- Main half of the link between shoulder and elbow of a robot's wheel limb. A cover closes the other half, parting at the arm's mid-plane. One a year.
- Datum: the shoulder axis. A 12 mm axle runs between yoke cheeks whose inner faces lie 45 mm to each side.
- A fixed mitre gear, 53 mm across, sits on that axle from 15.5 to 40 mm on one side. Its twin on the motor must turn freely inside the arm.
- The gearmotor lies along the arm: mounting face at 73 mm, 56 mm pilot, four M5 bolts on 70 mm, 60 mm square gearhead, end at 214.5 mm.
- The elbow yoke screws on at 230 mm: 14 mm pilot, six M4 on 30 mm.
- Six tie plates hold the halves together, three on each side at 45, 95 and 147 mm: two M4 screws 20 mm apart, one in each half. A seventh lies across the roof at 147 mm, with both screws in this half.
- Swing: 120 degrees either way, with the yoke's base 57 mm behind the axis.
- Peak torque 36 N m; tooth force 1,730 N.

A one-off shell with tunnels, nut pockets and a bearing boss suits powder-printed PA12. It parts at the motor's mid-plane, so the gearmotor drops in.

The tooth force must not open that parting. This half therefore has the whole boss, 30 mm across, and a bulkhead about 29 mm thick that reaches down to the cover and screws to it. Two 6901 bearings sit at the gears' end and one at the far end, in seats of 23.96 mm.

The box is 72 mm square with 5.75 mm walls. Its nose ends 33 mm behind the axis with cut corners, which clears the yoke's base. A 56.2 mm tunnel gives the walking gear room.

Past 152 mm only a strap 44 mm wide runs beside the motor, to a 19 mm end block. This half of the block takes three of the elbow yoke's six inserts. Three slots in the roof vent the space round the gearhead.

The part in CadQuery (millimetres):

```python
"""Upper arm."""

import math
import cadquery as cq

UPPER_ARM = 300
LEAD_IN = 0.5
TIGHT = 0.04  # across a press fit in nylon; bearing seats are bored after printing
SNUG, ROOM = 0.2, 0.5  # across a printed pilot, and across a printed pocket
EDGE = 2  # radius on the long edges of printed links
CLEAR = {5: 5.5}
NUT = {5: (8, 4.7)}  # ISO 4032: across flats, height
BEARINGS = {"6901": (12, 24, 6)}
TIE_PITCH = 20
PILOT_LENGTH = 2
INSERT_D, INSERT_DEPTH = 5, 6


class MEDIUM:
    side, flange, pilot, nose, recess, bolt = 60, 8, 56, 21, 14, 5
    bolt_circle, wall, waist, length, taps, tap_circle = 70, 8, 58, 65, 6, 30
    motor, motor_length, cap = 40, 68.5, 8


CAP_D = 20
CHEEK_IN = 45
RING, BEARING_SUNK = 4, 3  # the ring is faced to set the backlash, and lies in the mouth of its bearing's seat
WEB_BACK, WEB_SCREW_BACK = -14, -3  # the bulkhead round a link's bearings, screwed to the cover


class ARM_JOINT:
    front, output, bearing, boss, boss_from = 15.5, 52, "6901", 30, -14.5
    reach, nose, nose_corner, half_y, half_z, room = 70, 33, 14, 36, 36, 30.25
    lug, open_to, open_y, ties, tunnel = (30, 31), 37, -13, (45, 95, 147), 56.2
    web_screws, rows = (-5, 12), (2, 1)  # two bearings beside the gears, one in the lug


LUG_OUT = CHEEK_IN - RING + BEARING_SUNK
BOX_END, STRAP_Y, STRAP_Z, WINDOW_END = 152, 22, 26, 211  # the arm's box, and the straps beside its motor
VENT_Y, VENT_WIDTH = (-22, 0, 22), 3
UPPER_END = UPPER_ARM - ARM_JOINT.reach

drive, joint = MEDIUM, ARM_JOINT
bolt = drive.bolt_circle / 2 * math.cos(math.radians(45))
flange_bolts = [(bolt, bolt), (-bolt, bolt), (-bolt, -bolt), (bolt, -bolt)]


def symmetric(points):
    """An outline that is symmetric about its first axis, from its upper half."""
    return [*points, *((u, -v) for u, v in reversed(points) if v)]


def nose_outline(end, wall=0):
    x, z, corner = wall - joint.nose, joint.half_z - wall, joint.nose_corner - 0.6 * wall
    return symmetric([(x, z - corner), (x + corner, z), (end, z)])


def plate_y(start, end, points):
    """A plate between two y, from its outline in (x, z)."""
    return cq.Workplane("XZ", origin=(0, start, 0)).polyline(points).close().extrude(start - end)


def driver_holes(end):  # ways to the flange bolts
    r = (drive.bolt * 1.5 + 1.5) / 2
    upper = (
        cq.Workplane("YZ", origin=(-joint.nose, 0, 0))
        .pushPoints([(bolt, bolt), (bolt, -bolt)])
        .circle(r)
        .extrude(end + joint.nose)
    )
    lower = cq.Workplane("YZ").pushPoints([(-bolt, bolt), (-bolt, -bolt)]).circle(r).extrude(end)
    return upper.union(lower)


def gearmotor_room():
    """What half shells leave free round a gearmotor; they part at y = 0, and its flange nuts are pressed into a rib."""
    flats, height = NUT[drive.bolt]
    rear, half, behind = -drive.length - drive.motor_length, (drive.side + ROOM) / 2, -drive.flange - SNUG
    rib, lead = -drive.flange - height - 3, 2 * LEAD_IN
    rib_half = bolt - flats / 2 - 2.5

    def at(z):
        return cq.Workplane("XY", origin=(0, 0, z))

    nuts = (
        at(behind - height)
        .pushPoints(flange_bolts)
        .polygon(6, (flats - TIGHT) / math.cos(math.pi / 6))
        .extrude(height - behind)
        .rotate((0, 0, 0), (0, 0, 1), 90)
    )
    room = (
        at(0).circle((drive.pilot + SNUG) / 2).extrude(drive.wall)
        .union(at(behind).rect(2 * half, 2 * half).extrude(-behind))
        .union(at(rib).circle((drive.waist + 1) / 2).extrude(-rib))
        .union(at(rib).rect(2 * rib_half, 2 * half).extrude(-rib))
        .union(at(rib).rect(2 * half, 2 * rib_half).extrude(-rib))
        .union(nuts)
        .union(at(rib).pushPoints(flange_bolts).circle(CLEAR[drive.bolt] / 2).extrude(drive.wall - rib))
        .union(at(-drive.length - ROOM).rect(2 * half, 2 * half).extrude(rib + drive.length + ROOM))
        .union(at(rear - 1.5).rect(drive.motor + ROOM, drive.motor + ROOM).extrude(drive.motor_length + 1.5))
        .union(at(rear - drive.cap - 1).circle((CAP_D + 1) / 2).extrude(drive.cap + 1))
    )
    # lead-ins for the flange, at the parting
    across = (
        cq.Workplane("YZ")
        .polyline([(0, lead), (lead, 0), (lead, behind), (0, behind - lead), (-lead, behind), (-lead, 0)])
        .close()
        .extrude(half, both=True)
    )
    along = (
        at(-drive.length - ROOM)
        .polyline(symmetric([(-half - lead, 0), (-half, lead), (half, lead), (half + lead, 0)]))
        .close()
        .extrude(drive.length + ROOM)
    )
    return room.union(across).union(along)


# the box of the link round its gearmotor, with the hood over its gears, open at -y; the walking gear turns in a tunnel
bulkhead, hood = joint.output + drive.nose - drive.wall, joint.half_z - joint.room
arm = (
    cq.Workplane("YZ", origin=(-joint.nose, 0, 0))
    .rect(2 * joint.half_y, 2 * joint.half_z)
    .extrude(BOX_END + joint.nose)
    .edges("|X")
    .fillet(EDGE)
    .intersect(plate_y(-joint.half_y, joint.half_y, nose_outline(BOX_END)))
    .cut(plate_y(-joint.half_y, joint.open_y, nose_outline(joint.open_to, hood)))
    .cut(plate_y(-joint.half_y, joint.lug[0], nose_outline(joint.front - ROOM, hood)))
    .cut(
        plate_y(
            -joint.half_y,
            joint.open_y,
            [(-joint.nose, -joint.room), (0, -joint.room), (0, joint.room), (-joint.nose, joint.room)],
        )
    )
    .cut(cq.Workplane("YZ").circle(joint.tunnel / 2).extrude(bulkhead))
    .cut(driver_holes(bulkhead))
)
side_ties = [(x, z) for x in joint.ties for z in (-TIE_PITCH / 2, TIE_PITCH / 2)]
for side in (-1, 1):
    arm = arm.cut(
        cq.Workplane("XZ", origin=(0, side * joint.half_y, 0))
        .pushPoints(side_ties)
        .circle(INSERT_D / 2)
        .extrude(side * INSERT_DEPTH)
    )
arm = arm.cut(
    cq.Workplane("XY")
    .polyline(
        [
            (-joint.nose, joint.open_y),
            (22, joint.open_y),
            (joint.open_to, -joint.half_y),
            (-joint.nose, -joint.half_y),
        ]
    )
    .close()
    .extrude(joint.half_z, both=True)
)

straps = (
    cq.Workplane("YZ", origin=(BOX_END, 0, 0))
    .rect(2 * STRAP_Y, 2 * STRAP_Z)
    .extrude(UPPER_END - BOX_END)
    .edges("|X")
    .fillet(EDGE)
)
window = cq.Workplane("XY", origin=(BOX_END, 0, 0)).box(
    WINDOW_END - BOX_END, 2 * STRAP_Y, drive.motor + ROOM, centered=(False, True, True)
)
link_motor = cq.Plane(origin=(joint.output + drive.nose, 0, 0), xDir=(0, 1, 0), normal=(-1, 0, 0))
arm = arm.union(straps).cut(window).cut(gearmotor_room().val().moved(cq.Location(link_motor)))

# inspection holes at the output and the input clamp
arm = arm.cut(
    cq.Workplane("XZ", origin=(61, 0, 0))
    .polyline(symmetric([(-12, 0), (0, 6.5), (12, 0)]))
    .close()
    .extrude(joint.half_y, both=True)
    .edges("|Y")
    .fillet(2)
).cut(cq.Workplane("XZ", origin=(120, 0, 0)).slot2D(20, 12).extrude(joint.half_y, both=True))

vents = (
    cq.Workplane("XY", origin=(0, 0, joint.room))
    .pushPoints([(115, y) for y in VENT_Y])
    .slot2D(40, VENT_WIDTH)
    .extrude(joint.half_z - joint.room)
)
cable_tie = (
    cq.Workplane("XY", origin=(joint.ties[-1], 0, joint.half_z))
    .pushPoints([(0, -TIE_PITCH / 2), (0, TIE_PITCH / 2)])
    .circle(INSERT_D / 2)
    .extrude(-INSERT_DEPTH)
)
pilot_r = (drive.recess + SNUG) / 2
pilot_seat = (
    cq.Workplane("XY", origin=(UPPER_END, 0, 0))
    .polyline(
        [
            (0, 0),
            (0, pilot_r + LEAD_IN),
            (-LEAD_IN, pilot_r),
            (-PILOT_LENGTH - 1, pilot_r),
            (-PILOT_LENGTH - 1, 0),
        ]
    )
    .close()
    .revolve(360, (0, 0, 0), (1, 0, 0))
)
yoke_screws = (
    cq.Workplane("YZ", origin=(UPPER_END, 0, 0))
    .polarArray(drive.tap_circle / 2, 90, 360, drive.taps)
    .circle(INSERT_D / 2)
    .extrude(-9)
)
arm = arm.cut(vents).cut(cable_tie).cut(pilot_seat).cut(yoke_screws)

(lug_in, lug_end), flat = joint.lug, joint.front - ROOM
bore, outside, width = BEARINGS[joint.bearing]

half = arm.cut(cq.Workplane("XY", origin=(0, 0, -100)).box(600, 200, 100, centered=(True, True, False)))
half = (
    half.union(
        plate_y(
            joint.open_y,
            lug_in,
            [
                (WEB_BACK, -joint.room),
                (flat - SNUG, -joint.room),
                (flat - SNUG, 0),
                (flat, 0),
                (flat, joint.room),
                (WEB_BACK, joint.room),
            ],
        )
    )
    .cut(driver_holes(flat))
    .union(plate_y(lug_in, LUG_OUT, nose_outline(lug_end)))
)

# a flat clears the walking gear
boss = (
    cq.Workplane("XZ", origin=(0, joint.boss_from, 0))
    .circle(joint.boss / 2)
    .extrude(joint.boss_from - LUG_OUT)
    .cut(cq.Workplane("XY", origin=(flat - SNUG, 0, 0)).box(joint.boss, 200, 2 * joint.boss, centered=(False, True, True)))
)

# the bore with a bearing seat at each end
seat_r, bore_r = (outside - TIGHT) / 2, (bore + 5) / 2
gear_depth, lug_depth = [BEARING_SUNK + count * width for count in joint.rows]
bearing_bore = (
    cq.Workplane("XY")
    .polyline(
        [
            (0, joint.boss_from),
            (seat_r + LEAD_IN, joint.boss_from),
            (seat_r, joint.boss_from + LEAD_IN),
            (seat_r, joint.boss_from + gear_depth),
            (bore_r, joint.boss_from + gear_depth),
            (bore_r, LUG_OUT - lug_depth),
            (seat_r, LUG_OUT - lug_depth),
            (seat_r, LUG_OUT - LEAD_IN),
            (seat_r + LEAD_IN, LUG_OUT),
            (0, LUG_OUT),
        ]
    )
    .close()
    .revolve(360, (0, 0, 0), (0, 1, 0))
)
web_screws = (
    cq.Workplane("XY", origin=(0, 0, -joint.room))
    .pushPoints([(WEB_SCREW_BACK, y) for y in joint.web_screws])
    .circle(INSERT_D / 2)
    .extrude(INSERT_DEPTH)
)

result = half.union(boss).cut(bearing_bore).cut(web_screws)
```
